- The fast shaft in a robot joint: it takes a motor's torque to a strain-wave reducer. 60 a year.
- Datum: the reducer's output face, z toward the motor.
- On it sit, in this order:
  - wave generator, bore 16, z = 7 to 15, bonded
  - ball bearing 17 x 26 x 5, z = 23 to 28
  - motor rotor, bore 19.54, 16 or 11 long, from z = 31, bonded
  - ball bearing 17 x 26 x 5, z = 50 to 55
  - magnet ring, bore 17.05, z = 57.5 to 60.7, bonded
- A sensor chip stands at z = 61.1 and must not be touched.
- A 13 mm cable tube passes through the middle and turns at the arm's slow speed; it must not rub.
- Up to 0.45 N·m and about 2,400 rpm.

The cable tube and the 16 mm wave generator leave little metal between them, so this is a thin sleeve. I turn it from stainless 303, which cuts cleanly at such walls and needs no plating on its fits.

The bore is 14, which keeps 0.5 mm all round the tube. The thinnest wall, under the wave generator, is just under 1 mm. There 0.45 N·m gives about 1.3 MPa in shear, so stiffness in the lathe limits the wall, not load.

The middle is 19.5 across from z = 28 to 50. It takes the rotor, and its two ends are the shoulders for the bearings. Both sides step down from there, so every part slides on from its own end.

The bearing seats are 17.01, a light press. The bonded seats have 0.04 of play for the adhesive. Small chamfers lead the parts on, and the shaft ends at z = 60.7, flush with the magnet ring.

The part in build123d (millimetres):

```python
"""Rotor shaft."""

from build123d import *

LEAD_IN = 0.4
PRESS = 0.01
MOTOR_FLANGE_Z = 28
MOTOR_TOP = 50
MOTOR_CAP_TOP = 57
SPACER_H = 5
ROTOR_SEAT = 19.5
SHAFT_D = 17
WAVE_BORE, WAVE_Z0, WAVE_Z1 = 16, 7, 15
JOINT_BOARD_Z = MOTOR_CAP_TOP + SPACER_H
ENCODER_CHIP_H = 0.9
ENCODER_GAP = 0.4
ROTOR_RING_TOP = JOINT_BOARD_Z - ENCODER_CHIP_H - ENCODER_GAP


def chamfered(profile):
    """(radius, z) corners of a profile of (diameter, z) or (diameter, z, chamfer)."""
    corners = [Vector(row[0] / 2, row[1]) for row in profile]
    out = []
    for k, (row, corner) in enumerate(zip(profile, corners)):
        neighbours = (corners[k - 1], corners[(k + 1) % len(corners)])
        out += [corner + (other - corner).normalized() * row[2] for other in neighbours] if len(row) > 2 else [corner]
    return [(point.X, point.Y) for point in out]


def shape(corners):
    """A face in XY through (x, y) or (x, y, corner radius)."""
    face = Face(Wire.make_polygon([row[:2] for row in corners]))
    for row in corners:
        if len(row) > 2:
            face = face.fillet_2d(row[2], [face.vertices().sort_by_distance(row[:2])[0]])
    return face if face.normal_at().Z > 0 else -face


def turned(profile, mode=Mode.ADD):
    revolve(Plane.XZ * shape(chamfered(profile)), Axis.Z, mode=mode)


SHAFT_FIT = SHAFT_D + PRESS
ROTOR_SHAFT = [(14, WAVE_Z0), (WAVE_BORE - 0.04, WAVE_Z0, 0.3), (WAVE_BORE - 0.04, WAVE_Z1), (SHAFT_FIT, WAVE_Z1, 0.3), (SHAFT_FIT, MOTOR_FLANGE_Z), (ROTOR_SEAT, MOTOR_FLANGE_Z),
               (ROTOR_SEAT, MOTOR_TOP, LEAD_IN), (SHAFT_FIT, MOTOR_TOP), (SHAFT_FIT, ROTOR_RING_TOP, LEAD_IN), (14, ROTOR_RING_TOP)]

with BuildPart() as part:
    turned(ROTOR_SHAFT)

result = part.part
```
